- Sits under a hinged table leaf and locates the swing-out leg that holds it up.
- Datum: the leaf's underside. The leaf is 40 mm thick, with a face that must stay unmarked.
- The leg's head is 42 mm thick along its travel and 52 mm wide, and stands 4 mm below datum when the leaf is level. Its leading edge is bevelled, 12 mm long and 3 mm high.
- The leg must slide in, stop dead, and stay put when a knee pushes it back. Lifting the leaf slightly must free it.
- At this point the leaf can be lifted 13 mm above level. The leg must not overshoot even then.
- Load: 600 N down onto the leg. The leaf's own weight presses with 62 N.
- Daily use for ten years; 1,000 a year.

One block does four jobs in line: ramp, lip, seat and stop. I cut it from 25 mm wide beech strip, which wears better than softwood under a sliding leg. The grain runs along its 129 mm length.

The seat is 4 mm thick, which fills the gap and levels the leaf. It is 45 mm long, giving the leg 3 mm of play. The lip stands 3 mm above the seat, so the leaf's weight keeps the leg in place until someone lifts it. The ramp climbs from 2 to 7 mm over 30 mm.

The stop is 30 mm high. With the leaf fully lifted, the leg's head is 13 + 4 = 17 mm below the underside, so it still meets the wall.

Countersunk 5 mm screws go through lip and stop, 35 and 60 mm long. The longer one enters the leaf by 30.5 mm and stays 9.5 mm below its face. All steps are open at the sides for sawing.

The model, in OpenSCAD:

```openscad
// Gate catch, drawn upside down: Z = 0 is the leaf's underside and +Z points to the floor.

$fn = 96;

LEG_T = 42;
CLEAR_D = 5.5;
SINK_D = 11;
SINK_ANGLE = 90;
STRIP_W = 25;
RAMP_L = 30;
LIP_L = 24;
SEAT_L = LEG_T + 3;
STOP_L = 30;
RAMP_H = 2;
LIP_H = 7;
SEAT_H = 4;
STOP_H = 30;  // the stop outreaches the leaf's whole lift
CATCH_HOLES = [[-(SEAT_L + LIP_L) / 2, 0, LIP_H], [(SEAT_L + LIP_L) / 2, 0, STOP_H]];
RAMP_X = -SEAT_L / 2 - LIP_L - RAMP_L;

lip = -SEAT_L / 2;
stop = SEAT_L / 2;
eps = 0.01;

// Countersunk hole, from its mouth at Z = 0 down through depth
module csk_hole(depth) {
    slope = tan(SINK_ANGLE / 2);
    sink_h = SINK_D / 2 / slope;

    translate([0, 0, -depth - eps])
        cylinder(h = depth + 2 * eps, d = CLEAR_D);
    translate([0, 0, -sink_h])
        cylinder(h = sink_h + eps, r1 = 0, r2 = SINK_D / 2 + eps * slope);
}

module catch() {
    difference() {
        rotate([90, 0, 0])
            linear_extrude(height = STRIP_W, center = true)
                polygon([
                    [RAMP_X, 0], [stop + STOP_L, 0], [stop + STOP_L, STOP_H], [stop, STOP_H], [stop, SEAT_H],
                    [lip, SEAT_H], [lip, LIP_H], [lip - LIP_L, LIP_H], [RAMP_X, RAMP_H]
                ]);

        for (p = CATCH_HOLES)
            translate(p)
                csk_hole(p[2]);
    }
}

catch();
```
